- Clamps a rubber flap to the outside of a sweeper's roller chamber, so that dust stays in. There is one at each side: 2,000 a year.
- The flap is 3 mm thick and 200 mm long. It has four upright slots, 4.5 mm wide and 8.5 mm high, so that it can be let down 4 mm as it wears. In either end position a slot reaches up to 6.3 mm from its screw's centre.
- The wall behind has four M4 threads in a level row, 42 and 84 mm to each side of the middle and 23 mm above the floor. Between the inner two the wall is cut away for the roller's bearing housing: the gap reaches 29 mm to each side of the middle and is open at the foot. The screws' heads are 7.6 mm across.
- Nothing hard may hang lower than 12 mm above the floor.
- Dust, grit and the drag of the flap over the floor.

Four screw heads alone would press the rubber only at four spots, and the flap's slots would leak. A flat strip spreads the clamping along the wall, over 71 mm at each side of the bearing's gap. Across the gap's 58 mm there is no wall to clamp against, and the strip only backs the rubber. The flap's four slots all lie over solid wall.

Its width follows from the slots. They reach 6.3 mm from the screws' line, upward or downward depending on how far the flap has been let down. A strip 15 mm wide covers 7.5 mm each way, so the slots stay shut in both positions. Its lower edge then lies 15.5 mm above the floor, clear of the 12 mm limit.

I cut it from 1.9 mm S235, with 4.5 mm holes for the M4 screws and 2 mm corners. The strips are tumbled, so that no sharp edge works against the moving rubber, and then powder coated against damp. The shape is the same either way round, so left and right are one part.

The part in FreeCAD (millimetres):

```python
"""Side strip."""

import FreeCAD as App
import Part
from FreeCAD import Vector

THIN = 1.9
STRIP_WIDTH = 15
SIDE_FLAP = (200, (-84, -42, 42, 84), 22)

size = SIDE_FLAP

length, screws, _ = size

strip = Part.makeBox(length, STRIP_WIDTH, THIN, Vector(-length / 2, -STRIP_WIDTH / 2, 0))
corners = [e for e in strip.Edges if e.BoundBox.ZLength > THIN / 2]
strip = strip.makeFillet(2, corners)

holes = [Part.makeCylinder(4.5 / 2, THIN + 2, Vector(x, 0, -1)) for x in screws]

result = strip.cut(holes)
Part.show(result)
```
